- The cable bundle of a robot arm enters the forearm here after a joint that twists it ±200°. This part anchors it, so that the twist stays behind it.
- Datum: seat plane z 0, with x along the forearm; mm.
- Two M4 threads in cast studs at (2, −27) and (14, −27).
- The bundle is 16 across. Its centre passes (15, 2) at z 11.5, running 14° off x toward +y. Cable ties hold it.
- The part goes in through a window from x −11.5 to 23.5 and y −38 to 39.
- Pull on the tie: up to 50 N, square to the seat.
- Dry, indoors, beside moving cables.
- One per arm, 600 arms a year.

The tie needs a bar under the bundle, and the threads lie 27 mm to one side. A flat piece joins the two: a pad over the screws, a stem 7 mm wide and a bar 8 mm wide. The bar slopes 14°, as the bundle runs, so the tie pulls square.

I cut it by laser from 3 mm S235 and zinc-plate it. Its top face then lies 8.5 mm under the bundle's centre, just below the cables' 8 mm radius, and no bend is needed.

The stem is the weak section. A pull of 50 N acts about 24 mm from the pad's edge and gives 1.2 N m. On a section of 7 × 3 mm, less its rounded edges, that is about 117 MPa, half of the steel's yield.

Ends that are round in plan only don't spare the cables: edges left sharp from the laser can cut the tie and chafe the bundle, which lies over the stem's upper end as well as the bar. So the edges are rounded to 0.5 mm all round the plate, on both faces, before it is zinc-plated. The stem's inside corners have a radius of 1 mm, so that the rounding runs through them without a break. At about 26 × 39 mm the plate passes straight through the window.

The model, in build123d:

```python
"""Forearm cable plate."""

import math
from collections import namedtuple
from build123d import *

PLATE_T = 3
EDGE_R, CORNER_R = 0.5, 1  # of the edges that the tie and the cables bear on, and of the stem's inside corners
CLEARANCE = {3: 3.4, 4: 4.5, 5: 5.5, 6: 6.6, 8: 9, 12: 13.5}
CablePlate = namedtuple("CablePlate", "screws bar")
FOREARM_PLATE = CablePlate([(2, -27), (14, -27)], [(7, 0), (19, 3)])
ON_FACE = (Align.CENTER, Align.CENTER, Align.MIN)


def heading(a, b):
    return math.degrees(math.atan2(b[1] - a[1], b[0] - a[0]))


def boss(places, d, height, mode=Mode.ADD):
    with Locations(places):
        Cylinder(d / 2, height, align=ON_FACE, mode=mode)


def bore(places, d, height):
    boss(places, d, height, Mode.SUBTRACT)


def plate(outline, thickness, *hole_sets):
    with BuildPart() as sheet:
        extrude(outline, thickness, dir=(0, 0, 1))
        fillet(sheet.faces().filter_by(Axis.Z).edges(), EDGE_R)  # both faces, before zinc-plating
        for points, d in hole_sets:
            bore(list(points), d, thickness)
    return sheet.part


shape = FOREARM_PLATE

(a, b), (start, end) = shape
middle = (a[0] + b[0]) / 2, a[1]
with BuildSketch() as outline:
    for p, q, width in ((a, b, 10), (middle, (middle[0], 0), 7), (start, end, 8)):
        with Locations(((p[0] + q[0]) / 2, (p[1] + q[1]) / 2)):
            SlotCenterToCenter(math.dist(p, q), width, rotation=heading(p, q))
    fillet(outline.vertices().filter_by_position(Axis.X, 4, 12).filter_by_position(Axis.Y, -23, -2), CORNER_R)  # where the stem meets pad and bar

result = plate(outline.sketch, PLATE_T, (shape.screws, CLEARANCE[4]))
```
